This piece closes the left base beam of a travelling cable-drum portal, on two sides 15 mm thick, 233 mm high and 280 mm apart outside, which run from y = −1,130 to 970 mm, measured rearward from the column's centre. A chain loop 151 mm across and 30 mm thick passes down at y = −1,025; the column's pad above has a 190 × 24 mm cable slot at y = −101 and eight M20 bolts whose tips end level with this piece's top (x ±34, ±102 at y = −162; x ±28 at y = 152 and 198); a drive's pad covers y = −890 to −620. It also takes M6 guard screws (x ±107, y = −1,050 and −975) and M10 cage bolts (x ±72, y = 950), lets a hand reach shaft couplings at y = −739 and 659, and works indoors in a beam that bends with 19 kN·m; 30 a year.

The plate has to close the beam and let several things through it, so its outline is simply the beam's: 280 × 2,100 mm. It is S235, which welds readily to the sides, and one laser program cuts all openings but the four M6 and two M10 holes. Those are drawn at thread size; they are drilled 5 and 8.5 mm and tapped, for a 5 mm hole is too small to laser cleanly through 12 mm.

Strength does not set the thickness. The two sides alone have a section modulus of 2 × 15 × 233² / 6 = 271,000 mm³, so 19 kN·m gives 70 MPa without any help from the top. At 12 mm the plate still gives the M10 cage bolts a full diameter of thread.

- The chain window is 170 × 56 mm, which leaves about 9 mm beside the chain and 13 mm before and behind it.
- The cable slot repeats the pad's, with 10 mm corner radii.
- Eight 24 mm holes give the M20 bolt tips room.
- Two 90 mm hand holes stand at y = −550 and 685. The front one lies just behind the drive's pad, which covers its coupling.

CAD program (FreeCAD, mm):

```python
"""Left beam top."""

import FreeCAD as App
import Part
from FreeCAD import Vector

LEFT = -1


def grid(xs, ys):
    return [(x, y) for y in ys for x in xs]


BEAM_W = 280
BEAM_FRONT, BEAM_REAR = -1130, 970
TOP_T = 12
HAND_HOLES, HAND_HOLE_D = [(0, -550), (0, 685)], 90
TRAVERSE_CHAIN_Y = -1025
HOOD_Y = -1075
HOOD_L = 125
HOOD_SCREWS = grid((-107, 107), (HOOD_Y + 25, HOOD_Y + HOOD_L - 25))
FOOT_BOLTS = grid((-102, -34, 34, 102), (-162,)) + grid((-28, 28), (152, 198))
CABLE_Y, CABLE_SLOT = -101, (190, 24)  # the cable way up each column
CAGE_YS = (-50, 950)
CAGE_BOLT_XS = (-72, 72)


def panel(xs, ys, r=0):
    """A plate between two x and two y, its upright edges rounded by r."""
    box = Part.makeBox(xs[1] - xs[0], ys[1] - ys[0], TOP_T, Vector(xs[0], ys[0], 0))
    if r:
        box = box.makeFillet(r, [e for e in box.Edges if e.BoundBox.ZLength > TOP_T / 2])
    return box


def about(size, at=0):
    return at - size / 2, at + size / 2


def pierce(d, points=((0, 0),)):
    """Cutters for through holes."""
    return [Part.makeCylinder(d / 2, TOP_T, Vector(x, y, 0)) for x, y in points]


def cable_slot():
    return panel(about(CABLE_SLOT[0]), about(CABLE_SLOT[1], CABLE_Y), 10)


side = LEFT

cuts = pierce(HAND_HOLE_D, HAND_HOLES)
cuts += pierce(24, FOOT_BOLTS)  # room under the foot bolts' tips
cuts += pierce(10, [(x, CAGE_YS[1]) for x in CAGE_BOLT_XS])
cuts.append(cable_slot())
if side == LEFT:
    cuts.append(panel(about(170), about(56, TRAVERSE_CHAIN_Y), 8))  # the chain's way down
    cuts += pierce(6, HOOD_SCREWS)

result = panel(about(BEAM_W), (BEAM_FRONT, BEAM_REAR)).cut(cuts)
Part.show(result)
```
